Four of these hold a household cooling stand off the shelf so that air can enter from below, and 400,000 are needed a year. Each sits on a flat plastic face over a 10 mm countersink, 7.5 mm from the stand's long edge, under a 5 mm screw whose 10.5 mm head is 3 mm high and clamps a 15 x 5.3 x 1.2 mm steel washer; the stand leaves 28 mm of height. It must not slip, takes up to 25 N if the load is off centre and the stand rocks on two feet, and must reach past the long edge to support the stand when it is upright.

Grip calls for rubber, but a screw that clamps rubber works loose. I press the foot in silicone onto the steel washer, so the screw draws metal straight onto the plastic. Silicone does not bond to bare steel, and no lip of the foot reaches under the washer, so the washer must be degreased and primed before moulding or the foot will pull off it. The washer spans the countersink.

An 11 mm bore lets the 10.5 mm head through to the washer and hides it well inside the foot. It also keeps the rubber walls thin enough to cure evenly.

The height is 20 mm, which gives the air a generous gap within the 28 mm allowed. The base is 18 mm across, so it reaches 1.5 mm past the long edge and carries the upright stand on its rim. The foot tapers to 15.5 mm, which lets it leave the mould.

With its outer edge rounded by 1 mm, the end still has about 44 mm² on the shelf: 25 / 44 = 0.6 MPa.

The part in FreeCAD (millimetres):

```python
"""Foot. Moulded onto a steel washer, which its screw draws solid onto the stand's plastic face.
Drawn upside down: z = 0 lies on that face, and the top end stands on the shelf."""

import FreeCAD as App
import Part
from FreeCAD import Vector

FOOT_D, FOOT_END_D, FOOT_H, FOOT_EDGE = 18, 15.5, 20, 1
FOOT_BORE, FOOT_WASHER_D, FOOT_WASHER_BORE, FOOT_WASHER_T = 11, 15, 5.3, 1.2  # ISO 7093 M5 washer


def make_washer():
    disc = Part.makeCylinder(FOOT_WASHER_D / 2, FOOT_WASHER_T)
    return disc.cut(Part.makeCylinder(FOOT_WASHER_BORE / 2, FOOT_WASHER_T))


profile = Part.makePolygon([
    Vector(FOOT_BORE / 2, 0, 0),
    Vector(FOOT_D / 2, 0, 0),
    Vector(FOOT_END_D / 2, 0, FOOT_H),
    Vector(FOOT_BORE / 2 + 0.2, 0, FOOT_H),
    Vector(FOOT_BORE / 2, 0, FOOT_WASHER_T),
    Vector(FOOT_BORE / 2, 0, 0),
])
foot = Part.Face(profile).revolve(Vector(0, 0, 0), Vector(0, 0, 1), 360)

top_edges = [e for e in foot.Edges if e.BoundBox.ZMin > FOOT_H - 0.01]
outer_edge = max(top_edges, key=lambda e: e.Length)
foot = foot.makeFillet(FOOT_EDGE, [outer_edge])
foot = foot.cut(make_washer())

result = foot
Part.show(result)
```
